Users take the crank off a meat grinder with wet, greasy fingers. Give them something to turn on the screw that holds it.

The screw is a standard stainless M8 x 16 with a hexagon head, 13 mm across flats and 5.3 mm high. Datum is the crank's outer face, 29.7 mm across, with a 15.2 mm square hole in the middle. The tapped shaft ends 1 mm below that face and its thread is 14 mm deep; we want about 12 mm engaged. Your part presses on the crank's face and mustn't scratch its tin.

The screw only keeps the crank on and carries no driving torque. The part must never slip on the hexagon or come off it. Hand washing; 20,000 a year.

Moulding plastic around the screw's head locks it in every direction and puts a soft face on the tin. Glass-filled nylon, PA6-GF30, is stiff enough for thin wings.

The plastic under the head is 3 mm thick. It bears on the crank, keeps the head from pulling through, and leaves 13 mm of screw, of which 12 mm enters the shaft. Another 2.7 mm closes over the top, and the hexagon itself carries the turning.

The foot is 23 mm across. That covers the square hole, about 20 mm over its rounded corners, and still lands on the crank's face all round. Above the foot the hub narrows to about 20 mm.

Two wings span 38 mm, so light finger pressure is enough. They're 4 mm thick, with rounded tips and a degree of draft.

The model, in OpenSCAD:

```openscad
// Wing head.

$fn = 96;

TAIL_M = 8;
WING_SPAN = 38;
WING_H = 19;
WING_T = 4;
WING_HUB = 23;
WING_HUB_H = 11;
// ISO 4017 M8
BOLT_L = 16;
BOLT_AF = 13;
BOLT_HEAD = 5.3;
WING_FLOOR = 3; // plastic under the bolt's head locks the wings on and bears on the crank

eps = 0.01;

function unit(v) = v / norm(v);

// Arc of radius r that rounds the corner p between its neighbours a and b
function fillet(a, p, b, r) =
    let (
        u = unit(a - p),
        v = unit(b - p),
        half = acos(u * v) / 2,
        c = p + unit(u + v) * r / sin(half),
        start = p + u * r / tan(half) - c,
        from = atan2(start[1], start[0]),
        sweep = -sign(cross(u, v)) * (180 - 2 * half),
        n = ceil($fn * abs(sweep) / 360)
    )
    [for (i = [0:n]) c + r * [cos(from + sweep * i / n), sin(from + sweep * i / n)]];

module bolt() {
    cylinder(h = BOLT_HEAD, d = BOLT_AF / cos(30), $fn = 6);
    translate([0, 0, -BOLT_L])
        cylinder(h = BOLT_L + eps, d = TAIL_M);
}

module ears() {
    tip = WING_SPAN / 2;
    left = [-tip, 0];
    right = [tip, 0];
    valley = [0, WING_HUB_H - 1];
    rotate([90, 0, 0])
        linear_extrude(height = 2 * WING_T, center = true)
            polygon(concat(
                [left, right],
                fillet(right, [tip - 0.5, WING_H + 2], valley, 5),
                [valley],
                fillet(valley, [0.5 - tip, WING_H + 2], left, 5)
            ));
}

module blade() {
    h = WING_H + 2;
    hull()
        for (side = [-1, 1])
            translate([side * (WING_SPAN + 1 - WING_T) / 2, 0, 0])
                cylinder(h = h, r1 = WING_T / 2, r2 = WING_T / 2 - h * tan(1));
}

module hub() {
    shoulder = [WING_HUB / 2 - 1.5, 5];
    top = [0, WING_HUB_H];
    rotate_extrude()
        polygon(concat(
            [
                [0, 0],
                [WING_HUB / 2, 0],
                [WING_HUB / 2 - 0.2, 4],
                shoulder
            ],
            fillet(shoulder, [WING_HUB / 2 - 2, WING_HUB_H], top, 3),
            [top]
        ));
}

module wing_outside() {
    intersection() {
        ears();
        blade();
    }
    hub();
}

difference() {
    wing_outside();
    translate([0, 0, WING_FLOOR])
        bolt();
}
```
